- A drink spilt over a robot's back runs down its column and through a 1.5 mm gap into the base. This part keeps it off the power electronics below.
- Datum: the wheel axle, x to the rear; heights from the floor.
- The gap crosses the back at about x = 229. The column's foot ends at height 285.
- The base's rear shell surrounds the space: inside, at height 270, it is 424 mm wide and reaches x = 273. The part comes off with this shell.
- To protect: boards and drivers on a deck that ends at y = ±169. Their tops, with plugs and leads, need the room up to height 265.
- Two uprights stand ahead, rear faces at x = 125.
- Water may fall outside the deck.
- Indoors; 100 a year.

It only has to catch and lead away a cupful, so a single ABS sheet is enough: 3 mm, laser-cut, with one edge bent up hot. ABS also bonds well to an ABS shell, and the glue line round the rim is the seal.

The sheet follows the shell's inside at height 268 to 271. That is above the leads, and 14 mm under the column's foot. Toward the front it ends at x = 146, 21 mm behind the uprights, so it stays clear of them when the shell is put on or drawn off.

The front edge turns up to a lip 14 mm high over all, which ends 3 mm below the column's foot. The lip stops at y = ±185, while the tray runs on to about ±212. Water therefore leaves past the lip's two ends, at least 16 mm outside the deck, and no drain hose is needed.

CAD program (CadQuery, mm):

```python
"""Drip tray. Bonded all round inside the base's rear shell, it catches what runs down the column's back."""

import math
import cadquery as cq

BASE = [(40, -276, 287, 227, 8, 9), (140, -271, 282.5, 222.5, 8, 9), (193, -259, 280, 220, 8, 9), (237, -234, 278, 218, 7, 9), (275, -209, 276, 215, 5.5, 9),
        (300, -188, 273, 210, 4.6, 8.8), (320, -160, 267, 200, 4.2, 8.5), (336, -120, 252, 181, 4, 8), (346, -70, 215, 150, 3.5, 6)]
SHELL = 3
BOND = 0.15
BEND_R = 4
DRIP_X, DRIP_Z, DRIP_LIP, DRIP_HALF = 146, 268, 14, 185  # the tray over power board and drivers: it drains past the ends of its lip, outside the deck
FAR = 2000


def fair(rows):
    """A curve through the rows that never overshoots them, as a function from 0 to 1."""
    steps = [math.hypot(b[0] - a[0], max(abs(v - u) for u, v in zip(a[1:4], b[1:4]))) for a, b in zip(rows, rows[1:])]
    rates = [[(v - u) / h for u, v in zip(a, b)] for a, b, h in zip(rows, rows[1:], steps)]
    slopes = [rates[0], *([2 * p * q / (p + q) if p * q > 0 else 0 for p, q in zip(a, b)] for a, b in zip(rates, rates[1:])), rates[-1]]

    def row(part):
        s, k = part * sum(steps), 0
        while k < len(steps) - 1 and s > steps[k]:
            s, k = s - steps[k], k + 1
        t, h = s / steps[k], steps[k]
        return [(1 + 2 * t) * (1 - t) ** 2 * a + t * (1 - t) ** 2 * h * p + t * t * (3 - 2 * t) * b + t * t * (t - 1) * h * q
                for a, b, p, q in zip(rows[k], rows[k + 1], slopes[k], slopes[k + 1])]
    return row


def oval(row, turn):
    """A point of one row's outline, which is widest at x = 0."""
    z, front, rear, half, n_front, n_rear = row
    c, s = math.cos(turn), math.sin(turn)
    n = n_rear if c > 0 else n_front
    r = (abs(c) ** n + abs(s) ** n) ** (-1 / n)
    return cq.Vector((rear if c > 0 else -front) * r * c, half * r * s, z)


def hull(rows, wall=0, rings=24, points=40):
    """The smooth solid through the rows; with a wall, the one that lies so far inside it."""
    row, wires = fair(rows), []
    for i in range(rings + 1):
        part, ring = i / rings, []
        for k in range(points):
            turn = 2 * math.pi * k / points
            round_way = oval(row(part), turn + 0.02) - oval(row(part), turn - 0.02)
            up_way = oval(row(part + 0.006), turn) - oval(row(part - 0.006), turn)
            ring.append(oval(row(part), turn) - round_way.cross(up_way).normalized() * wall)
        if i in (0, rings):
            level = sum(p.z for p in ring) / points
            ring = [cq.Vector(p.x, p.y, level) for p in ring]
        wires.append(cq.Wire.assembleEdges([cq.Edge.makeSpline(ring, periodic=True, parameters=list(range(points + 1)))]))
    return cq.Solid.makeLoft(wires)


above = cq.Workplane("XY", origin=(0, 0, DRIP_Z + SHELL)).box(FAR, FAR, FAR, centered=(True, True, False))
rim = cq.Workplane(obj=hull(BASE, SHELL + BOND, rings=26, points=64)).cut(above).faces(">Z").val()

behind = cq.Workplane("XY", origin=(DRIP_X + 10, 0, 0)).box(FAR, FAR, FAR, centered=(False, True, True))
outline = rim.intersect(behind.val()).Faces()[0]
floor = cq.Workplane(obj=cq.Solid.extrudeLinear(outline, cq.Vector(0, 0, -SHELL)))

lip = (
    cq.Workplane("XZ")
    .moveTo(DRIP_X, DRIP_Z + DRIP_LIP)
    .lineTo(DRIP_X, DRIP_Z + SHELL + BEND_R)
    .tangentArcPoint((SHELL + BEND_R, -SHELL - BEND_R))
    .lineTo(DRIP_X + 20, DRIP_Z)
    .lineTo(DRIP_X + 20, DRIP_Z + SHELL)
    .lineTo(DRIP_X + SHELL + BEND_R, DRIP_Z + SHELL)
    .tangentArcPoint((-BEND_R, BEND_R))
    .lineTo(DRIP_X + SHELL, DRIP_Z + DRIP_LIP)
    .close()
    .extrude(DRIP_HALF, both=True)
)

result = floor.union(lip)
```
